The last length of a camera crane's boom, from its final joint to the shaft that carries the head. Datum: the shaft, on the boom's axis.

- Joint 910 mm behind: butts an eight-sided tube 120 wide and 144 high, with corners cut 34 mm. A sleeve inside has a pad 69 mm above the axis, with M8 screws from above 25, 60 and 95 mm from the joint.
- Bearing hubs in both side walls: 47.8 mm spigots, four M5 screws on a 59 mm circle.
- A 70 × 40 mm arm turns on the shaft between the hubs and leaves forward, from 25° above the boom's axis to 55° below it.
- Its two M8 screws, 15 mm either side of centre, are tightened from above with the boom 5° up.
- A 25 mm hole plug sits in one side, 250 mm behind.
- Loads: 390 N down at the shaft, and 3.2 kN back along the boom from a levelling rope 71.5 mm to one side of its axis.
- 40 a year.

The neighbours set the section: outside as the next tube, inside up to the sleeve's pad, which makes a 3 mm wall. It is extruded in 6061-T6. Stress is no concern: at the joint 390 N × 0.91 m gives 7.5 MPa, the rope's 3.2 kN × 71.5 mm adds 5.2 MPa of sideways bending and its thrust 2.4 MPa, at most 15 MPa together. The rope lies outside the hubs, so the nearer 48 mm hub hole takes 3.6 kN and bears at 25 MPa.

The front end is the real choice. A square cut far enough forward to keep metal round the hubs would foul the arm at 55° down. So the end is mitred at 25°, crossing the axis 40 mm ahead of the shaft. The top wall reaches 74 mm forward and the bottom only 6 mm, and the arm passes the tube's sloping corners, where it comes nearest, by about 3 mm.

The hub holes are drilled in line through both walls, so the bearings align. Two 16 mm holes in the top, 6 mm ahead of the shaft, let a key reach the arm's screws at 5° of lift. The mitred edge is rounded by 0.3 mm.

CAD program (CadQuery, mm):

```python
"""Front tube. The origin is on the shaft, at the boom's axis; x runs back to the joint, y up and z along the shaft."""

import math
import cadquery as cq

HUB_D = 48
HUB_CIRCLE = 59
HUB_SCREWS = 8
BOOM_W, BOOM_H, BOOM_CORNER, BOOM_WALL = 120, 144, 34, 3
SECTION = 910
SLEEVE_SCREWS = (25, 60, 95)
PORT_D = 25
NOSE_END, NOSE_MITRE = 40, 25  # the mitre clears the nose arm
NOSE_PIN_X = 15
CLEAR = {3: 3.4, 4: 4.5, 5: 5.5, 6: 6.6, 8: 9, 10: 11, 12: 13.5}
EDGE_BREAK = 0.3  # on cut edges that a hand meets: small pieces are tumbled, long ones chamfered or brushed
SIDES = (-1, 1)


def octagon(inset, start):
    """The boom's outline, drawn in by inset all round."""
    up, side, corner = BOOM_H / 2 - inset, BOOM_W / 2 - inset, BOOM_CORNER - inset * (2 - math.sqrt(2))
    half = [(up, corner - side), (up, side - corner), (up - corner, side), (corner - up, side)]
    points = [(sign * u, sign * v) for sign in (1, -1) for u, v in half]
    return cq.Workplane("YZ", origin=(start, 0, 0)).polyline(points).close()


def boom_section(inset, start, end):
    return octagon(inset, start).extrude(end - start).edges("|X").fillet(2)


def top_holes(d, spots):
    return cq.Workplane("XZ", origin=(0, BOOM_H / 2, 0)).pushPoints(spots).circle(d / 2).extrude(BOOM_H / 4)


FRONT_PORT = 250
edge = EDGE_BREAK

start, end = -NOSE_END - BOOM_H / 2, SECTION
tube = boom_section(0, start, end).cut(boom_section(BOOM_WALL, start, end))
tube = tube.cut(top_holes(8.2, [(end - back, 0) for back in SLEEVE_SCREWS]))

lean = BOOM_H * math.tan(math.radians(NOSE_MITRE))
mitre = (
    cq.Workplane("XY")
    .polyline([
        (-NOSE_END - lean, BOOM_H),
        (-NOSE_END + lean, -BOOM_H),
        (2 * start, -BOOM_H),
        (2 * start, BOOM_H),
    ])
    .close()
    .extrude(BOOM_W, both=True)
)
tube = tube.cut(mitre)
tube = tube.cut(top_holes(16, [(-6, side * NOSE_PIN_X) for side in SIDES]))  # key holes for the nose arm's screws

side_plane = cq.Workplane("XY", origin=(0, 0, -BOOM_W / 2))
tube = tube.cut(side_plane.circle(HUB_D / 2).extrude(BOOM_W))
tube = tube.cut(
    cq.Workplane("XY", origin=(0, 0, -BOOM_W / 2))
    .polarArray(HUB_CIRCLE / 2, 45, 360, HUB_SCREWS // 2)
    .circle(CLEAR[5] / 2)
    .extrude(BOOM_W)
)
tube = tube.cut(cq.Workplane("XY", origin=(FRONT_PORT, 0, BOOM_W / 2)).circle(PORT_D / 2).extrude(-BOOM_WALL))

result = tube.faces("<X").edges().fillet(edge)
```
